- Insulates the copper in one stator slot from the iron, in a motor on a 200 V class drive.
- The core is 55 mm long and has 12 slots between parallel-sided teeth, 5.2 wide.
- Measured along a tooth from the motor's axis, the slot runs from 22.2 to 31 mm. Its corners have 0.8 mm radii, and it opens to the bore through a 2.4 mm gap.
- A winding needle of 1.8 mm travels through that gap and down the slot.
- Each side of the slot must hold 35 turns of wire, 0.7 mm over the enamel.
- A 1.5 mm plastic insulator with the same slot shape lies on each end of the core.
- After winding, a T-shaped PET wedge is pushed in along the slot. Its cap, 0.6 thick, lies on the liner's lips and closes the gap between them; its fin parts the two coil sides.
- The winding is varnished afterwards and runs at up to about 115 °C.
- 120,000 a year.

Folded film can spring into the needle's path. A stiff profile keeps its shape, and its section is constant, so I extrude it in PET and cut it to length.

It follows the iron all round with a 0.5 mm wall, which leaves about 21 mm² for each coil side beside the needle's lane and behind the wedge's cap. The 35 turns need 17 mm² when packed in squares.

Two lips turn in behind the tooth tips and stop 2.2 apart. They stand 0.1 past each iron edge, so the needle meets plastic first, and it still has 0.2 to spare on each side. Round the lips alone, the wire would be only 0.6 mm of surface from the iron (0.5 of wall and 0.1 of overlap). The wedge's cap makes that 2.6, so the liner must not be used without it.

The length is 60: 2.5 beyond the core at each end. That passes the 1.5 mm end insulator and stands 1 mm above it, so no bare joint faces the wire. Varnish fixes it.

CAD program (build123d, mm):

```python
"""Slot liner."""

import math
from build123d import *

DRAFT = 2
SLOTS = 12
SHEET_T = 0.5
SHEETS = 110
STACK_L = SHEETS * SHEET_T
TOOTH_W = 5.2
TOOTH_TIP = 22.2  # along a tooth, from the axis: where the slot begins
TOOTH_ROOT = 31  # and where it ends
NEEDLE_LANE = 2.2  # stays free between the liner's lips and between two coils, for a winding needle of 1.8
SLOT_FILLET = 0.8
LINER_T, LINER_OVERHANG = 0.5, 2.5


def polar(r, angle):
    return r * math.cos(math.radians(angle)), r * math.sin(math.radians(angle))


def lean(height, angle=DRAFT):
    return height * math.tan(math.radians(angle))


def outline(points, plane=Plane.XY):
    """A closed outline; a third number rounds that corner."""
    with BuildSketch(plane) as sketch:
        with BuildLine():
            Polyline(*[p[:2] for p in points], close=True)
        make_face()
        for x, y, r in (p for p in points if len(p) == 3):
            fillet(sketch.vertices().sort_by_distance((x, y, 0))[0], r)
    return sketch.sketch


HALF_SLOT = 180 / SLOTS


def across_slot(point):
    """The point's mirror image in the middle plane of the slot that follows the tooth on +x."""
    x, y = point[:2]
    c, s = polar(1, 2 * HALF_SLOT)
    return (x * c + y * s, x * s - y * c, *point[2:])


def slot_side(inset=0.0):
    """From under the tooth's tip along its flank to the slot's deepest point; inset is the distance from the iron."""
    corner, root = SLOT_FILLET - inset, TOOTH_ROOT - inset
    return [(TOOTH_TIP + inset, TOOTH_W / 2 + inset, corner), (root, TOOTH_W / 2 + inset, corner), (root, lean(root, HALF_SLOT), corner)]


def beside(u, gap):
    """The point at u along the tooth that lies on the edge of a gap about the slot's middle plane."""
    return u, lean(u, HALF_SLOT) - gap / 2 / math.cos(math.radians(HALF_SLOT))


LINER_L = STACK_L + 2 * LINER_OVERHANG


def liner_face(inset):
    side = [beside(TOOTH_TIP + inset, NEEDLE_LANE), *slot_side(inset)]
    return side + [across_slot(p) for p in side[-2::-1]]


with BuildPart() as liner:
    extrude(outline(liner_face(0) + liner_face(LINER_T)[::-1]), LINER_L, dir=(0, 0, 1))

result = liner.part
```
